A servo motor hangs inside a robot's aluminium wrist, and this plate holds it to the wall from outside. Datum is the motor's axis and the top of a 1 mm gasket on the wall.

The wall has a 136 mm square opening with 14 mm corners, M8 threads on the opening's centre lines on a 164 circle, and two 6 mm dowels on that circle at 105° and 285°. The motor's flange, 130 square, lies at the datum: pilot 110 across and 4 high, a 115 x 3 O-ring round it in the flange's face, four M8 screws on the diagonals on a 145 circle, shaft 28 across. Its pinion starts at 27 mm and drives a gear 136 mm away, whose underside is at 27 mm and passes over the plate. That gear's stud has a foot that begins 101 mm from the motor's axis. Outside the plate is oil, inside it is dry. Peak torque is 35 N m. 400 a year.

The motor must come out through the wall, so the plate spans the opening and the motor hangs from it. I turn it from 6061-T6 bar and drill it on the mill. Aluminium grows with the wall and adds little weight to the wrist.

The diameter is 196 mm. That covers the opening's corners, which reach 90 mm from the axis, by over 7 mm, and stays 3 mm clear of the stud's foot. The wall screws sit on the centre lines, where the opening reaches only 68 mm.

The thickness is 24 mm. The motor's threads are 15 deep, and with the drill's run-out and point they end about 3 mm below the oil side, so no screw hole leaks. The gear passes 3 mm above the plate, so the wall screws' heads lie in counterbores 12 deep. The pilot fits a recess 110 across, and the shaft passes a 36 mm hole. A round dowel hole and a slot fix the gears' centre distance.

CAD program (OpenSCAD, mm):

```openscad
// Motor plate.

$fn = 96;
eps = 0.01;

LEAD_IN = 1;
SLOT_TRAVEL = 1;  // a dowel's slot is so much longer than wide

// M8 screws
SCREW = 8;
PITCH = 1.25;
CLEAR = 9;
HEAD = 13;  // ISO 4762
CORE = 6.8;

MOTOR_PILOT_D = 110;
MOTOR_CIRCLE = 145;
MOTOR_PILOT = 4;
MOTOR_TAP = 15;  // blind, so that no oil passes the flange's O-ring

// diameter, thickness, screw circle
MOTOR_PLATE = [196, 24, 164];
MOTOR_PLATE_PIN_ANGLES = [105, 285];
PIN = [6, 12];  // diameter, depth
SHAFT_BORE_R = 18;
SEAT_DEPTH = 12;
CHAMFER = 0.5;

module plate_body() {
    inner = MOTOR_PILOT_D / 2;
    outer = MOTOR_PLATE[0] / 2;
    top = MOTOR_PLATE[1];
    step = MOTOR_PILOT + 1;
    c = CHAMFER;
    rotate_extrude($fn = 360)
        polygon([
            [inner + c, 0], [outer - c, 0],
            [outer, c], [outer, top - c],
            [outer - c, top], [SHAFT_BORE_R + c, top],
            [SHAFT_BORE_R, top - c], [SHAFT_BORE_R, step],
            [inner, step], [inner, c]
        ]);
}

// A through hole, counterbored from the top.
module cleared() {
    translate([0, 0, -eps])
        cylinder(d = CLEAR, h = MOTOR_PLATE[1] + 2 * eps);
    translate([0, 0, MOTOR_PLATE[1] - SEAT_DEPTH])
        cylinder(d = HEAD + 2, h = SEAT_DEPTH + eps);
}

// A blind tapped hole, up from z = 0.
module tapped(depth) {
    r = SCREW / 2;
    core = CORE / 2;
    drilled = depth + 3 * PITCH;
    rotate_extrude()
        polygon([
            [0, -eps], [r, -eps], [r, depth], [core, depth],
            [core, drilled], [0, drilled + core * tan(31)]
        ]);
}

// A flat-floored dowel hole with a lead-in, up from z = 0; travel makes it a slot along x.
module dowel_hole(d, depth, travel = 0) {
    edge = LEAD_IN / 2;
    hull()
        for (x = [-travel / 2, travel / 2])
            translate([x, 0, -eps])
                cylinder(d = d, h = depth + eps);
    hull()
        for (x = [-travel / 2, travel / 2])
            translate([x, 0, -eps])
                cylinder(r1 = d / 2 + edge + eps, r2 = d / 2, h = edge + eps);
}

difference() {
    plate_body();

    for (angle = [0 : 90 : 270])
        rotate([0, 0, angle])
            translate([MOTOR_PLATE[2] / 2, 0, 0])
                cleared();

    for (angle = [45 : 90 : 315])
        rotate([0, 0, angle])
            translate([MOTOR_CIRCLE / 2, 0, 0])
                tapped(MOTOR_TAP);

    // A round hole, and a slot that points at it.
    rotate([0, 0, MOTOR_PLATE_PIN_ANGLES[0]])
        translate([MOTOR_PLATE[2] / 2, 0, 0])
            dowel_hole(PIN[0], PIN[1]);
    rotate([0, 0, MOTOR_PLATE_PIN_ANGLES[1]])
        translate([MOTOR_PLATE[2] / 2, 0, 0])
            dowel_hole(PIN[0], PIN[1], SLOT_TRAVEL);
}
```
